The starboard wing of a small drone ends 136 mm from the centre line, and the gap from there to the fuselage needs a smooth, light closing piece, two a year. Measured from the main spar's axis, the wing's 11 % thick section runs from 81 mm ahead and 11.5 below to 208 aft and 17.5 below, while the fuselage's leaning flank stands about 108 mm from the centre line beside the spar and narrows to about 79 mm at 204 aft. The 14 mm main spar, a 10 mm spar 84 aft and 2 below, and a 20 mm way for wing connectors 56 aft and 6 below all pass through; the spars carry the wing, so the piece bears only some 4 N of lift at 3 g, outdoors.

The inner face has to follow a flank that leans and narrows. Printing gives that shape directly: the fuselage's outline, grown by 0.1 mm for glue, is cut out of the blended wing section. Foaming PLA keeps it light, and 4 N asks no more of it.

Toward the fuselage the section grows longer and thicker. The leading edge moves about 7 mm forward by the time it meets the flank, which softens the corner. The outer section is the wing's own, 11 % thick and ending 208 mm aft of the spar's axis and 17.5 below it. If it ended at 201 mm, the trailing edge would have a 7 mm step where the joint should be smooth. The next two sections inboard end 208.5 and 209 mm aft, so that the trailing edge runs gently aft from the joint toward the fuselage.

It stands on its 1.8 mm outer rib, and the side toward the fuselage is open, so the 0.9 mm skin and the webs along the span rise without support. Sleeves with 0.9 mm walls surround the spar bores, 14.3 and 10.3 mm, and the 20 mm connector way. The spars line the piece up while it is glued. The upper skin also has one 4 mm hole.

The model, in FreeCAD:

```python
"""Starboard fairing, drawn on the port side and mirrored at the end.
It is drawn with x to port from the centre line, y aft and z up from the belly; the main spar's axis is at y = -44, z = 129.5.
The result stands as printed: its outer face is on z = 0 and z points to the fuselage. Its origin is 44 aft of the spar's axis,
and aft lies 40 degrees from x toward y."""

import math
import FreeCAD as App
import Part
from FreeCAD import Vector

GLUE = 0.1  # bond line
SLIP = 0.3  # play of printed bores, pockets and hatch seams
SKIN = 0.9
BED_DIAGONAL = 40  # long pieces lie across the corners of the printer's bed
HULL = [
    (-426, 42, 80, 11, 18, 4, 12),
    (-420, 34, 91, 17, 36, 5, 20),
    (-410, 26, 102, 26, 52, 5, 26),
    (-387, 16, 118, 41, 76, 5, 32),
    (-361, 9, 128, 56, 90, 5, 36),
    (-332, 5, 135, 69, 101, 6, 38),
    (-301, 2, 139, 81, 111, 6, 40),
    (-270, 1, 141, 90, 118, 6, 40),
    (-231, 0, 143, 99, 124, 7, 40),
    (-182, 0, 146, 104, 125, 8, 40),
    (-117, 0, 150, 105, 124, 8, 40),
    (-70, 0, 152, 105, 123, 8, 40),
    (-20, 0, 153, 105, 120, 9, 40),
    (30, 0, 153, 102, 113, 10, 40),
    (100, 6, 149, 91, 97, 14, 40),
    (160, 14, 141, 79, 80, 22, 40),
    (210, 22, 134, 70, 68, 28, 40),
    (300, 36, 129, 58, 56, 34, 40),
    (400, 48, 128, 48, 46, 36, 36),
    (502, 58, 127, 39, 38, 32, 32),
    (600, 68, 125, 31, 31, 27, 27),
    (690, 76, 122, 24, 24, 21, 21),
]
SEAMS = (-387, -182, 12, 210, 400, 502)
MIDBODY = (SEAMS[1], SEAMS[3])
STARBOARD_FAIRING_HOLE = (114, -105)
FAIRING_HOLE_D = 4
WING = ((136, -125, 118, 164, 112), (711, -100, 134, 115, 126), 0.03, 0.11)  # NACA 3411
TRAILING_EDGE = 0.9
WING_JOINTS = (WING[0][0], 215, 464, WING[1][0])
FAIRING = [
    ((136, -125, 118), (136, 164, 112), 0.030, 0.11),  # the wing's own section, so that the joint has no step
    ((124, -126, 117.5), (124, 164.5, 112), 0.030, 0.112),
    ((112, -130, 116.5), (112, 165, 112), 0.028, 0.117),
    ((100, -140, 115), (100, 166, 112), 0.026, 0.124),
    ((86, -150, 114), (86, 170, 112), 0.024, 0.130),
    ((70, -155, 114), (70, 176, 112), 0.024, 0.130),
]
SPARS = [(14, 12, -44, 129.5), (10, 8, 40, 127.5)]  # outside, bore, y, z
SPAR_HALF = 460
RIB, END_RIB = 0.9, 1.8
ROOT_WEBS = (-85, -15, 82, 120)
WING_DUCT = (14, 12)
CONDUIT_D = 20  # a closed tube from the fuselage to the wing joint, which holds the starboard wing's four connectors


def block(x, y, z):
    """A box between the limits x, y and z."""
    return Part.makeBox(x[1] - x[0], y[1] - y[0], z[1] - z[0], Vector(x[0], y[0], z[0]))


def rod(d, a, b):
    """A cylinder from a to b."""
    return Part.makeCylinder(d / 2, (b - a).Length, a, b - a)


def unit(v):
    return v / v.Length


def hull_row(y):
    """The sizes of the section at y, on curves through HULL that never overshoot."""
    def rate(k, i):
        return (HULL[k + 1][i] - HULL[k][i]) / (HULL[k + 1][0] - HULL[k][0])

    def slope(k, i):
        p, q = rate(max(k - 1, 0), i), rate(min(k, len(HULL) - 2), i)
        return 2 * p * q / (p + q) if p * q > 0 else 0

    k = min(max(sum(r[0] <= y for r in HULL) - 1, 0), len(HULL) - 2)
    h = HULL[k + 1][0] - HULL[k][0]
    t = (y - HULL[k][0]) / h
    return [(1 + 2 * t) * (1 - t) ** 2 * HULL[k][i] + t * (1 - t) ** 2 * h * slope(k, i) + t * t * (3 - 2 * t) * HULL[k + 1][i] + t * t * (t - 1) * h * slope(k + 1, i) for i in range(1, 7)]


def hull_corners(y, wall=0):
    """The four rounded corners of the section, each as three points, from the port bilge up and round."""
    low, high, top, bottom, r_top, r_bottom = hull_row(y)
    rates = [(b - a) / 8 for a, b in zip(hull_row(y - 4), hull_row(y + 4))]
    lean = (bottom - top) / (high - low)
    z0, z1 = low + wall * math.hypot(1, rates[0]), high - wall * math.hypot(1, rates[1])
    inset = wall * math.hypot(1, lean, (rates[2] + rates[3]) / 2)
    points = [Vector(s * (bottom - lean * (z - low) - inset), y, z) for s, z in ((1, z0), (1, z1), (-1, z1), (-1, z0))]
    corners = []
    for k, r in enumerate((r_bottom, r_top, r_top, r_bottom)):
        r, p = max(r - inset, 1), points[k]
        back, on = unit(points[k - 1] - p), unit(points[(k + 1) % 4] - p)
        half = math.acos(back.dot(on)) / 2
        corners.append((p + back * (r / math.tan(half)), p + unit(back + on) * (r / math.sin(half) - r), p + on * (r / math.tan(half))))
    return corners


def hull_section(y, wall=0):
    corners = hull_corners(y, wall)
    edges = []
    for k, c in enumerate(corners):
        edges.append(Part.Arc(*c).toShape())
        edges.append(Part.LineSegment(c[2], corners[(k + 1) % 4][0]).toShape())
    return Part.Wire(edges)


def loft(sections):
    return Part.makeLoft(sections, True, False, False, 8)


def hull(span, wall=0):
    """The fuselage between two stations, grown by a negative wall."""
    y0, y1 = span
    count = round((y1 - y0) / 30)
    return loft([hull_section(y0 + (y1 - y0) * k / count, wall) for k in range(count + 1)])


def less(solid, *cutters):
    for cutter in cutters:
        solid = solid.cut(cutter)
    return solid


def spline(points, first, last):
    """A cubic spline through points at the parameters 0, 1, 2..., with the derivatives first and last at its ends."""
    n = len(points) - 1
    shares, rates = [0], [first]
    for k in range(1, n):
        pivot = 4 - shares[-1]
        rates.append(((points[k + 1] - points[k - 1]) * 3 - rates[-1]) / pivot)
        shares.append(1 / pivot)
    rates.append(last)
    for k in range(n - 1, 0, -1):
        rates[k] = rates[k] - rates[k + 1] * shares[k]

    poles = [points[0], points[0] + first / 3]
    poles += [points[k] * 2 - points[k + 1] + (rates[k] * 2 + rates[k + 1]) / 3 for k in range(1, n)]
    poles += [points[n] - last / 3, points[n]]
    curve = Part.BSplineCurve()
    curve.buildFromPolesMultsKnots(poles, [4] + [1] * (n - 1) + [4], [float(k) for k in range(n + 1)], False, 3)
    return curve.toShape()


def naca(u, chord, camber, thick):
    """Height of the camber line, and half the thickness, at the share u of the chord."""
    line = camber * ((0.8 * u - u * u) / 0.16 if u < 0.4 else (0.2 + 0.8 * u - u * u) / 0.36)
    half = 5 * thick * (0.2969 * math.sqrt(u) - 0.126 * u - 0.3516 * u ** 2 + 0.2843 * u ** 3 - 0.1036 * u ** 4)
    return line * chord, half * chord + u * TRAILING_EDGE / 2


def foil(lead, trail, camber, thick, wall=0):
    """An aerofoil section, or the outline of the room inside its skin."""
    lead, run = Vector(*lead), Vector(*trail) - Vector(*lead)
    chord, aft = run.Length, unit(run)
    up = unit(Vector(0, 0, 1) - aft * aft.z)
    end = 1.0
    while wall and naca(end, chord, camber, thick)[1] < wall + 0.15:
        end -= 0.002

    def point(t):
        u = end * (1 - math.cos(math.pi * t / 2))
        line, half = naca(u, chord, camber, thick)
        return lead + aft * (u * chord) + up * (line + math.copysign(half, t))

    def offset(t):
        along = unit(point(min(t + 0.01, 1)) - point(max(t - 0.01, -1)))
        return point(t) + (aft * along.dot(up) - up * along.dot(aft)) * wall

    def skin(t):
        """The lower skin from t = -1, or the upper one from t = 0."""
        rates = [(offset(min(u + 0.005, 1)) - offset(max(u - 0.005, -1))) / (14 * 0.005 * (2 - abs(u))) for u in (t, t + 1)]
        return spline([offset(t + k / 14) for k in range(15)], *rates)

    top, bottom = offset(1), offset(-1)
    if wall:
        back = Part.LineSegment(top, bottom)
    else:
        back = Part.Arc(top, (top + bottom) / 2 + aft * (0.4 * TRAILING_EDGE), bottom)
    return Part.Wire([skin(-1), skin(0), back.toShape()])


def station(surface, x):
    inner, outer, camber, thick = surface
    _, lead_y, lead_z, trail_y, trail_z = (a + (b - a) * (x - inner[0]) / (outer[0] - inner[0]) for a, b in zip(inner, outer))
    return (x, lead_y, lead_z), (x, trail_y, trail_z), camber, thick


def inside(surface, x, y):
    """The point midway between the skins."""
    lead, trail, camber, thick = station(surface, x)
    u = (y - lead[1]) / (trail[1] - lead[1])
    line, _ = naca(u, trail[1] - lead[1], camber, thick)
    return Vector(x, y, lead[2] + (trail[2] - lead[2]) * u + line)


def blend(rows, wall=0):
    return loft([foil(*row, wall) for row in rows])


def web(y):
    return block((0, 800), (y - RIB / 2, y + RIB / 2), (-50, 200))


def spar_bores(grow=SLIP):
    return [rod(d + grow, Vector(-SPAR_HALF - 1, y, z), Vector(SPAR_HALF + 1, y, z)) for d, _, y, z in SPARS]


def duct_point(x):
    return inside(WING, max(x, WING_JOINTS[0]), WING_DUCT[1]) + Vector(min(x - WING_JOINTS[0], 0), 0, 0)


def wing_duct(x0, x1, d=WING_DUCT[0]):
    return rod(d, duct_point(x0), duct_point(x1))


def skin_hole(d, x, y):
    return rod(d, inside(WING, x, y), Vector(x, y, 200))


def upright_room(room, *duct):
    """Cells of a panel that is printed on its end: sleeves round the spars and the conduit, and webs along the span."""
    return less(room, *spar_bores(SLIP + 2 * SKIN), wing_duct(*duct, CONDUIT_D + 2 * SKIN), *(web(y) for y in (*ROOT_WEBS, WING_DUCT[1], *(spar[2] for spar in SPARS))))


def fairing():
    duct = (60, WING_JOINTS[0] + 1)
    room = blend(FAIRING, SKIN).common(block((72, WING_JOINTS[0] - END_RIB), (-200, 200), (0, 200)))
    return less(
        blend(FAIRING),
        upright_room(room, *duct),
        hull(MIDBODY, -GLUE),
        *spar_bores(),
        wing_duct(*duct, CONDUIT_D),
    )


part = fairing().cut(skin_hole(FAIRING_HOLE_D, *STARBOARD_FAIRING_HOLE)).removeSplitter()
piece = part.mirror(Vector(0, 0, 0), Vector(1, 0, 0))

# Stand it on its outer end, with x up, then turn it on the bed
piece = piece.translated(Vector(WING_JOINTS[0], 0, -SPARS[0][3]))
turn = App.Rotation(Vector(0, 0, 1), BED_DIAGONAL) * App.Rotation(Vector(1, 1, 1), -120)
result = piece.transformed(App.Placement(Vector(0, 0, 0), turn).toMatrix())
Part.show(result)
```
